This housing carries one side of a hand-moved carriage along a 25 mm column. From the column's axis at mid-length, it takes at each end a ball bushing 25 x 35 x 40, a wiper 25 x 35 x 4 outside it, and a hardened support ring 26 x 37 x 2 flush with the end, on which a buffer lands with 2.4 kN. A bar 49.88 mm high lies across it with its face 14 mm from the axis, held by M4 screws at ±15 mm both ways and a 4 mm dowel 15 mm to one side. The bar brings a pitching moment of 55 N m in the plane of that face. A rope fitting passes 27 mm from the axis. The carriage's weight comes off the tool's, length adds to the stand's height with 250 mm as the limit, and 300 are needed a year.

Pitching sets the length. At 200 mm the bushings are 147 mm apart, so 55 N m puts 374 N on each. The sleeve is turned from 6061-T6 bar, 45 mm across, to stay light and clear the rope fitting.

Four M4 screws alone would have to hold the moment by friction. Instead the bar lies in a groove 50 mm wide and 8.5 mm deep, and the groove's shoulders take it. Under the groove the bore stays at 26 mm, which leaves 1 mm of wall. Further out it opens to 32 mm, which would break through the groove's floor if it ran on. The threads are tight too, with about 0.5 mm to the outside at their mouths.

The ends are bored in steps: 35 H7 for bushing and wiper, then 37.1 mm for the support ring, which rests on the step so that the wiper carries no load. A dowel hole on each side lets the sleeve go on either way up.

The model, in build123d:

```python
"""Guide sleeve."""

import math
from build123d import *

PITCH = {3: 0.5, 4: 0.7, 5: 0.8, 6: 1.0, 8: 1.25, 10: 1.5}  # ISO 261 coarse
TAP_DRILL = {4: 3.3, 5: 4.2, 6: 5.0, 8: 6.8, 10: 8.5}
DRILL_ANGLE = 140
DRILL_PAST = 3  # pitches of drilled hole under a blind thread
EDGE = 0.5  # lead-in of seats, break of edges
PIN_FIT = 0.02  # a dowel's hole is reamed this much under where it is pressed in, and over where it slips
SLEEVE_D, SLEEVE_L, SLEEVE_EDGE = 45, 200, 1.5
SLEEVE_BORE = 26
RELIEF_D, RELIEF_Z = 32, 29  # the bore is wider between the bar's groove and the bushings
BUSH_D = 35
BUSH_L = 40
WIPER_L = 4
WASHER_D = 37
WASHER_T = 2
WASHER_SEAT, SEAT_EDGE = WASHER_D + 0.1, 0.3  # room for the retaining compound
WIPER_UNDER = WASHER_T + 0.5  # under the sleeve's end, clear of the washer
BUSH_SEAT = WIPER_UNDER + WIPER_L + BUSH_L
FLAT_Y = 14  # from a sleeve's axis to the floor of its groove
SLEEVE_SCREWS, SLEEVE_THREAD = 30, 7.5  # four M4 on a square
SLEEVE_PIN_D = 4
SLEEVE_PIN_DEPTH = 5
BAR_H = 50
UP = (Align.CENTER, Align.CENTER, Align.MIN)
DOWN = (Align.CENTER, Align.CENTER, Align.MAX)
NEAR = (90, 0, 0)
BELOW = (180, 0, 0)


def drill_point(d):
    return d / 2 / math.tan(math.radians(DRILL_ANGLE / 2))


def plain_hole(d, depth):
    """A flat-ended hole under the current locations."""
    Cylinder(d / 2, depth, align=DOWN, mode=Mode.SUBTRACT)


def drilled_hole(d, depth):
    """A blind hole that ends in the drill's point."""
    plain_hole(d, depth)
    with Locations((0, 0, -depth)):
        Cone(0, d / 2, drill_point(d), align=DOWN, mode=Mode.SUBTRACT)


def tapped_hole(size, depth):
    """A blind thread, drawn at its major diameter, with the core hole under it."""
    plain_hole(size, depth)
    drilled_hole(TAP_DRILL[size], depth + DRILL_PAST * PITCH[size])


def lead_in(d, size=EDGE):
    Cone(d / 2, d / 2 + size, size, align=DOWN, mode=Mode.SUBTRACT)


with BuildPart() as sleeve:
    Cylinder(SLEEVE_D / 2, SLEEVE_L)
    chamfer(sleeve.edges().filter_by(GeomType.CIRCLE), SLEEVE_EDGE)
    Hole(SLEEVE_BORE / 2)
    with Locations(Location((0, 0, SLEEVE_L / 2)), Location((0, 0, -SLEEVE_L / 2), BELOW)):
        plain_hole(RELIEF_D, SLEEVE_L / 2 - RELIEF_Z)
        plain_hole(BUSH_D, BUSH_SEAT)
        plain_hole(WASHER_SEAT, WASHER_T)
        lead_in(WASHER_SEAT, SEAT_EDGE)
        with Locations((0, 0, -WASHER_T)):
            lead_in(BUSH_D, SEAT_EDGE)
    with Locations(Location((0, -FLAT_Y, 0), NEAR)):
        Box(SLEEVE_D, BAR_H, SLEEVE_D / 2, align=UP, mode=Mode.SUBTRACT)
        with GridLocations(SLEEVE_SCREWS, SLEEVE_SCREWS, 2, 2):
            tapped_hole(4, SLEEVE_THREAD)
        with GridLocations(SLEEVE_SCREWS, 0, 2, 1):  # a dowel hole each side, so that it goes on either way up
            drilled_hole(SLEEVE_PIN_D + PIN_FIT, SLEEVE_PIN_DEPTH + 1)

result = sleeve.part
```
